A miniature hydraulic gear pump needs its driven-round gear. The driving gear has 14 teeth of module 0.5 and a 20 degree pressure angle, and its axis is 7 mm away. Your gear runs in an aluminium pocket of 8.06 mm diameter and 2.04 mm depth, closed by a flat cover, and turns freely on a fixed, hardened 3 mm pin. The pump makes up to 1,670 rpm in oil at 1.5 MPa, with 2 MPa at most, and the pair should move about 44 mm³ a turn. Leakage past the faces and tips must stay small. 200 are needed a year.

An axis distance of 7 mm with a 14-tooth partner calls for 14 teeth here too. The tips then measure 8 mm and clear the pocket by 0.03 mm all round. A width of 2 mm gives 2 x pi x 0.5² x 14 x 2 = 44 mm³ a turn, and leaves 0.04 mm in all at the faces.

Such gaps need true faces, so the gear is turned and hobbed from stainless 420, hardened, and then ground. Hardness also suits the plain bore, which rubs on a hardened pin.

The bore is 3.04 mm. At 2 MPa the oil pushes the gear sideways with about 2 x 8 x 2 = 32 N, which is 32 / (3 x 2) = 5.3 MPa on the pin, at a sliding speed of up to 0.26 m/s in oil. Between bore and tooth roots 1.35 mm of metal remains.

The model, in build123d:

```python
"""Idle gear."""

from math import acos, cos, degrees, pi, radians, sin, tan
from build123d import *

MODULE, BACKLASH = 0.5, 0.05
MOTOR_SHAFT = 3
PUMP_TEETH = 14
PUMP_W = 2


def polar(radius, angle, centre=(0, 0)):
    return centre[0] + radius * cos(radians(angle)), centre[1] + radius * sin(radians(angle))


class Teeth(BaseSketchObject):
    """An involute gear of 20 degrees with a tooth on +u."""

    def __init__(self, count, rotation=0):
        pitch = MODULE * count / 2
        base, root, tip = pitch * cos(radians(20)), pitch - 1.25 * MODULE, pitch + MODULE
        involute = lambda r: tan(acos(base / r)) - acos(base / r)
        half = lambda r: degrees((pi * MODULE / 2 - BACKLASH) / (2 * pitch) + involute(pitch) - involute(max(r, base)))
        radii, step, edges = (root, pitch - MODULE / 4, tip), 360 / count, []
        for angle in (k * step for k in range(count)):
            rise, fall = [polar(r, angle - half(r)) for r in radii], [polar(r, angle + half(r)) for r in radii[::-1]]
            edges += [Edge.make_three_point_arc(*rise), Edge.make_line(rise[-1], fall[0]), Edge.make_three_point_arc(*fall),
                      Edge.make_line(fall[-1], polar(root, angle + step - half(root)))]
        super().__init__(Face(Wire(edges)), rotation=rotation)


IDLE_GEAR_BORE = MOTOR_SHAFT + 0.04

with BuildPart() as part:
    with BuildSketch():
        Teeth(PUMP_TEETH)
        Circle(IDLE_GEAR_BORE / 2, mode=Mode.SUBTRACT)
    extrude(amount=PUMP_W)

result = part.part
```
